- Removable front cover of a small aircraft's pod. An owner may cut it open to stand a 100 g action camera on a shelf inside.
- Datum: x from the centre, y forward from the pod's tail, z from the ground.
- It rests on the pod at z 36; the nose ends at y 223 and the hatch at y 169.8.
- Magnets 6 x 2 mm in the pod at (±62, 177) and (±46, 211.2), 6 N a pair.
- A 3 mm bulkhead has its front face at y 200 and its top at z 47. The shelf, 52 x 27 x 1.5, lies on it from y 173 to 200.
- Battery pack behind the bulkhead, up to 104 x 35 x 30 mm; with its strap it reaches z 46.7.
- The pod's bay is open at the seat to x ±55.6, and forward past the bulkhead to y 205.1.
- Pilot camera: 19 wide, top at z 40; its 12 mm lens looks forward at z 30.5.
- Steel weights at x ±27.5, 23 wide, reach z 38.5.
- Camera load at 5 g: 5 N. It meets the ground in bad landings.
- Yearly need: 6,000.

An owner must be able to pare this piece with a knife, and it takes the first knock, so it is moulded bead foam. It parts at its seat, and one core forms all the hollows from below: room over the bulkhead, a flat roof for the shelf at z 48.5, and pockets over the camera and weights.

Four magnet pairs hold it with 24 N, well over the camera's 5 N. Magnets resist sliding poorly, so two tongues, 13 x 4.4 mm and 6 deep, drop in 0.4 mm ahead of the bulkhead.

The lens reaches z 36.5, just above the seat, so the window is cut up to 37.5 and widens forward to keep the view clear. Grooves 1 to 2 mm deep guide the knife: two run forward at x -15 and 20, and one crosses at y 182. At the shelf's front edge they leave about 1 mm of roof. The rear edge stands 0.4 mm clear of the hatch.

The part in build123d (millimetres):

```python
"""Nose cap."""

import functools
import math
from build123d import *

def tan(degrees):
    return math.tan(math.radians(degrees))


PLY, THIN_PLY = 3, 1.5  # bulkhead; deck
GLUE = 0.05  # bond line round a seat
ROOT_X = 87
ROOT_LEAD_Y = 193
LEAD_SWEEP = 30
POD_LENGTH = 223
POD_ROWS = [
    (-5, 31, (36, 29.5), (50, 29), (57, 27.5), (64, 25), (66, 17), (58, 14.5)),
    (20, 38, (35, 35), (56, 33.5), (66, 30), (74, 27), (78, 16), (66, 10.5)),
    (45, 45.5, (33, 42), (63, 39), (72, 32.5), (80, 29.5), (82, 15), (69, 7.5)),
    (70, 53, (31, 49.5), (63, 44.5), (72, 34), (81, 31.5), (83, 14.5), (71, 6.5)),
    (95, 61, (30, 57), (61, 51), (72, 35), (81, 32.5), (83, 14.5), (72, 6)),
    (120, 65, (30, 61), (59, 56), (72, 35), (81, 33), (84, 14.5), (73, 6)),
    (145, 66, (32, 61.5), (60, 57), (72, 34.5), (81, 32), (85, 15), (74, 6)),
    (168, 64, (36, 60), (63, 55), (72, 33), (81, 29), (84, 16.5), (73, 7)),
    (189, 58, (41, 54), (64, 48), (70, 30), (75, 24), (76, 19), (66, 9)),
    (209, 49, (46, 45), (61, 40), (65, 28), (67, 23), (67, 20), (55, 14)),
    (228, 39, (51, 37), (57, 34), (59, 26), (60, 23), (60, 21), (46, 20.5)),
]
PANEL_STEP = 1  # the centre panel lies this much under its neighbours
NOSE_PLAN = [(24, POD_LENGTH), (48, 217.5), (60, 210)]
SEAM_Z = 36  # hatch and nose cap lie on the pod here
HATCH_FRONT_Y = 170
SEAM_GAP = 0.4
MARKS = [(-15, 182, 221), (20, 182, 221)]  # knife lines on the nose cap for an action camera: x, from y, to y
MARK_Y, MARK_X, MARK_W, MARK_DEPTH = 182, (-45, 37), 1.2, 1
FACET, FACET_DEPTH = [(62, 187), (49, 213), (59, 207)], 2  # sunk triangles at the nose's corners
WINDOW = [(9, 205), (15, POD_LENGTH + 1)]  # half plan of the camera's window
WINDOW_Z = (23, 37.5)
BAY_HALF = 55
BULKHEAD_Y = 197
NOSE_Y = BULKHEAD_Y + PLY
MAGNET_D = 6
MAGNET_T = 2
MAGNET_X = 62
CAP_MAGNETS_AT = [(MAGNET_X, 177), (46, 211.2)]
CAP_TONGUE_X, CAP_TONGUE = 47.5, (13, 4.4, 6)  # two drop in ahead of the bulkhead and stop the cap from sliding
DECK_Z, DECK = 47, (52, 27)  # the action camera's floor: it lies in the cap, on the bulkhead
CAP_ROOF_Y, CAP_ROOF = 186, ([(38, 51.5), (50, 49.8), (55, 47.5)], [(38, 46.5), (50, 45), (55.3, 41.5)])  # beside the deck, as x and z: to here, and over the bulkhead
CAMERA_Z = 30.5
CAMERA_W = 19
CAMERA_T = 8
WEIGHT_X = 27.5
WEIGHT_Z = 19.5
WEIGHT = (23, 3, 19)
WEIGHT_POCKET = (24, 15.5)


def lead_y(x):
    return ROOT_LEAD_Y - (x - ROOT_X) * tan(LEAD_SWEEP)


def both(points):
    """A closed outline from its right half."""
    return [*points, *[(-x, y) for x, y in reversed(points) if x]]


def outline(points, plane=Plane.XY, radius=0):
    """A polygon on a plane, facing the way the plane does."""
    turn = sum(a[0] * b[1] - b[0] * a[1] for a, b in zip(points, [*points[1:], points[0]]))
    with BuildSketch(plane) as sketch:
        Polygon(*(points if turn > 0 else points[::-1]), align=None)
        if radius:
            fillet(sketch.vertices(), radius)
    return sketch.sketch


def across(y):
    """The plane across the pod at y, as x and z; it faces aft."""
    return Plane.XZ.offset(-y)


def pod_section(y, crown, panel, shoulder, knee, foot, chine, belly):
    return outline(both([(0, crown), panel, (panel[0] + PANEL_STEP, panel[1] + PANEL_STEP), shoulder, knee, foot, chine, belly]), across(y))


def pod_top(x, y):
    """Height of the pod's top between its shoulders."""
    a, b = next((a, b) for a, b in zip(POD_ROWS, POD_ROWS[1:]) if y <= b[0])

    def height(row):
        (x0, z0), (x1, z1) = ((0, row[1]), row[2]) if x <= row[2][0] else ((row[2][0], row[2][1] + PANEL_STEP), row[3])
        return z0 + (z1 - z0) * (x - x0) / (x1 - x0)

    return height(a) + (height(b) - height(a)) * (y - a[0]) / (b[0] - a[0])


@functools.cache
def body_form():
    """The faceted body between tail face and nose."""
    (x0, y0), (x1, y1) = NOSE_PLAN[-1], (ROOT_X + 10, lead_y(ROOT_X + 10) + 6)
    with BuildPart() as body:
        loft([pod_section(*row) for row in POD_ROWS])
        extrude(outline(both([*NOSE_PLAN, (x1, y1), (x1, 0)])), amount=80, mode=Mode.INTERSECT)
    return body.part


def pad(x, y, size, z, radius=0, frame=Location()):
    """A level rectangle about x and y at height z."""
    with BuildSketch(Plane(frame * Pos(x, y, z))) as sketch:
        RectangleRounded(*size, radius) if radius else Rectangle(*size)
    return sketch.sketch


CAP_MAGNETS = [(side * x, y) for x, y in CAP_MAGNETS_AT for side in (1, -1)]


def window_plan(z):
    return outline(both(WINDOW), Plane.XY.offset(z))


def camera_seat(z):
    return pad(0, NOSE_Y + CAMERA_T / 2, (CAMERA_W + 2 * GLUE, CAMERA_T + 2 * GLUE), z)


def weight_pockets(z):
    return [pad(side * WEIGHT_X, NOSE_Y + WEIGHT_POCKET[1] / 2, WEIGHT_POCKET, z).face() for side in (1, -1)]


def knife_line(a, b):
    """A shallow groove in the nose cap from a to b, in plan."""
    way = Vector(b[0] - a[0], b[1] - a[1]).normalized()
    sections = []
    for x, y in (a, b):
        floor = pod_top(abs(x), y) - MARK_DEPTH
        sections.append(outline(both([(MARK_W / 2, 0), (MARK_W / 2 + 0.3, 8)]), Plane((x, y, floor), x_dir=(-way.Y, way.X, 0), z_dir=way)))
    with BuildPart() as line:
        loft(sections, ruled=True)
    return line.part


def cap_hollows():
    """Under the nose cap: room for the pack, the deck and the bulkhead, and seats for the camera, the weights and the magnets."""
    section = lambda y, roof: outline(both([(DECK[0] / 2 + GLUE, DECK_Z + THIN_PLY), *roof, (BAY_HALF + 0.7, SEAM_Z - 1)]), across(y))
    with BuildPart() as hollows:
        loft([section(HATCH_FRONT_Y - 1, CAP_ROOF[0]), section(CAP_ROOF_Y, CAP_ROOF[0]), section(NOSE_Y + 0.2, CAP_ROOF[1])], ruled=True)
        extrude(weight_pockets(SEAM_Z), amount=WEIGHT_Z + WEIGHT[2] + 0.5 - SEAM_Z)
        extrude(camera_seat(SEAM_Z), amount=CAMERA_Z + CAMERA_W / 2 + GLUE - SEAM_Z)
        with Locations(*[(x, y, SEAM_Z) for x, y in CAP_MAGNETS]):
            Cylinder(MAGNET_D / 2 + GLUE, 2 * MAGNET_T)
    return hollows.part


@functools.cache
def make_nose_cap():
    rear = HATCH_FRONT_Y + SEAM_GAP / 2
    corners = [Vector(x, y, pod_top(x, y) - FACET_DEPTH) for x, y in FACET]
    with BuildPart() as facet:
        extrude(Face(Wire.make_polygon(corners)), amount=10, dir=(0, 0, 1))
    with BuildPart() as cap:
        extrude(outline(both([(80, rear), (80, 240)]), Plane.XY.offset(SEAM_Z)), amount=40, taper=1)
        add(body_form(), mode=Mode.INTERSECT)
        add(cap_hollows(), mode=Mode.SUBTRACT)
        for side in (1, -1):
            extrude(pad(side * CAP_TONGUE_X, NOSE_Y + 0.4 + CAP_TONGUE[1] / 2, CAP_TONGUE[:2], SEAM_Z, 1), amount=-CAP_TONGUE[2], taper=3)
        extrude(window_plan(SEAM_Z), amount=WINDOW_Z[1] - SEAM_Z, mode=Mode.SUBTRACT)
        add(facet.part, mode=Mode.SUBTRACT)
        add(facet.part.mirror(Plane.YZ), mode=Mode.SUBTRACT)
        for x in MARK_X:
            add(knife_line((0, MARK_Y), (x, MARK_Y)), mode=Mode.SUBTRACT)
        for x, start, end in MARKS:
            add(knife_line((x, start), (x, end)), mode=Mode.SUBTRACT)
    return cap.part


result = make_nose_cap()
```
